A motor-driven carriage climbs a fixed roller chain along the back of a steel column, and this part holds the chain's upper end to the column, so the whole carriage hangs on it. The chain's last pin, 5.08 mm in diameter, lies 10 mm behind the column's flat rear face, between link plates that are 13.6 mm apart inside and reach 6.5 mm round the pin. The pull is straight down, 3.1 kN at the drive's peak and repeated on every stroke, outdoors, and 100 are needed a year.

The link's inside width sets the thickness: 12 mm of S235 leaves 0.8 mm on each side. The shape is flat, so it is laser-cut, with the 5.2 mm pin hole drilled to size afterwards, and welded to the column.

The pin presses on the hole with 3100 / (5.2 × 12) = 50 MPa. Below the hole 4.9 mm of material remains, which shears at about 26 MPa.

Because the pin stands 10 mm off the column, the load also tips the lug. I therefore let its root run up to 26 mm above the pin, 33.5 mm high in all. Bending there is 31 N m over 2.24 cm³, or 14 MPa. The top edge slopes down toward the back, whose corners are rounded by 6 mm.

CAD program (OpenSCAD, mm):

```openscad
// Chain lug.

$fn = 96;

COLUMN = 100;
LINK_H = 15;
CHAIN_X = -60;
CHAIN_LUG_T = 12;

face = -COLUMN / 2 - CHAIN_X;
r = LINK_H / 2;
top = 26;        // height of the lug at the face
shoulder = 16;   // height at the outer side, before rounding
corner = 6;
pin_hole = 5.2;
eps = 0.01;

slope = atan2(top - shoulder, face + r);

module outline() {
    hull() {
        polygon([[0, 0], [face, -r], [face, top]]);
        // rounded outer corners, the upper one tangent to the sloping top
        translate([-r + corner, shoulder + corner * tan(slope) - corner / cos(slope)])
            circle(corner);
        translate([-r + corner, -r + corner])
            circle(corner);
    }
}

// about the chain's top pin, on which the carriage hangs
difference() {
    linear_extrude(CHAIN_LUG_T)
        outline();
    translate([0, 0, -eps])
        cylinder(d = pin_hole, h = CHAIN_LUG_T + 2 * eps);
}
```
